- Closes the right-hand track of a robot on its outside and carries the outer ends of both wheels.
- Datum: the inner face, midway between the wheel axes; y to the rear, z up.
- Drive wheel, y 210: a bearing housing with a 19.97 spigot, 3 long, and four M4 threads on a 34 circle.
- Idler, y -210: a 39.9 spigot that turns, and slides 2.5 each way along y. An upright 5 × 5 × 22 key at y -181 must stand 2.5 proud of the inner face.
- Frame: M5 threads at y 0, ±63 and ±84, z 6.5; 4 mm dowels at y ±63, z 16.5. The frame's dowel spacing varies a little.
- The belt runs round both axes at a radius of 58.5 and must meet obstacles first.
- Loads: 90 N sideways at the idler; a carry handle on the screws at ±63, 200 N.
- 300 a year, in wash water.

This is a flat part with a few precise places, so I laser-cut it from 6 mm 6061 and machine only those. It measures 492 by 58, with ends rounded by 26. It ends 36 mm beyond each axis, 22.5 short of the belt, so the belt meets a step first.

The bearing's bore and the rear dowel hole are reamed. The front dowel gets a slot, 4.02 wide with 0.5 of room each way, so it sets the angle without fighting the frame's spacing.

At the idler a 40 mm slot guides the spigot over its 5 mm of travel. The key's seat is milled half its depth into the inner face, and 4 mm of metal remain between seat and slot.

Turning bends the plate most: 90 N, 126 mm from the nearest frame screw, gives about 36 MPa through that screw's hole. The cut edges are chamfered before coating.

The part in OpenSCAD (millimetres):

```openscad
// Right outer plate.

$fn = 96;
eps = 0.01;

CLEAR_4 = 4.5;
CLEAR_5 = 5.5;
DOWEL_D = 4;
KEY = 5;
LONG_KEY = 22;
FIT = 0.02;
WHEEL_Y = 210;
WHEEL_Z = 58.5;
OUTER_T = 6;
OUTER_L = 492;
OUTER_H = 58;
OUTER_R = 26;
CAP_SCREWS_R = 17;
BRIDGE_YS = [-84, 0, 84];
BRIDGE_Z = 65;
BRIDGE_DOWEL_Z = 75;
CAM_D = 53;
CAM_THROW = 2.5;
CAP_SPIGOT = 40;
CAM_STOP_Y = CAM_D / 2 + KEY / 2 - WHEEL_Y;
HANDLE_Y = 63;
ROUND_DOWEL = [HANDLE_Y, BRIDGE_DOWEL_Z - WHEEL_Z];  // behind the handle's feet
SLOTTED_DOWEL = [-HANDLE_Y, BRIDGE_DOWEL_Z - WHEEL_Z];
DOWEL_SLOT = DOWEL_D + FIT;  // the front dowel's slot: its width,
DOWEL_SLIDE = 0.5;           // and its room each way along the dowels' line
HOUSING_SPIGOT = 20;

module rounded_rectangle(width, height, radius) {
    offset(r = radius)
        square([width - 2 * radius, height - 2 * radius], center = true);
}

// Round-ended, from centre a to centre b.
module slot(a, b, width) {
    hull()
        for (p = [a, b])
            translate(p) circle(d = width);
}

// For the frame: its rear dowel locates in a reamed hole, its front one only sets the angle, in a slot.
module dowel_seats() {
    translate(ROUND_DOWEL) circle(d = DOWEL_D);
    slot(SLOTTED_DOWEL - [DOWEL_SLIDE, 0], SLOTTED_DOWEL + [DOWEL_SLIDE, 0], DOWEL_SLOT);
}

// The plate's outline and through holes, with y across and z up.
module profile() {
    difference() {
        rounded_rectangle(OUTER_L, OUTER_H, OUTER_R);

        translate([WHEEL_Y, 0]) {
            circle(d = HOUSING_SPIGOT);
            for (angle = [0 : 90 : 270])
                rotate(angle) translate([CAP_SCREWS_R, 0]) circle(d = CLEAR_4);
        }

        for (y = concat(BRIDGE_YS, [-HANDLE_Y, HANDLE_Y]))
            translate([y, BRIDGE_Z - WHEEL_Z]) circle(d = CLEAR_5);

        dowel_seats();

        // The slot in which the idler's spigot slides
        slot([-WHEEL_Y - CAM_THROW, 0], [-WHEEL_Y + CAM_THROW, 0], CAP_SPIGOT);
    }
}

// The seat of the upright key
module key_seat() {
    reach = (LONG_KEY - KEY) / 2;
    translate([0, 0, -KEY / 2])
        linear_extrude(KEY / 2 + eps)
            slot([CAM_STOP_Y, -reach], [CAM_STOP_Y, reach], KEY);
}

rotate([90, 0, 90])
    difference() {
        translate([0, 0, -OUTER_T])
            linear_extrude(OUTER_T) profile();
        key_seat();
    }
```
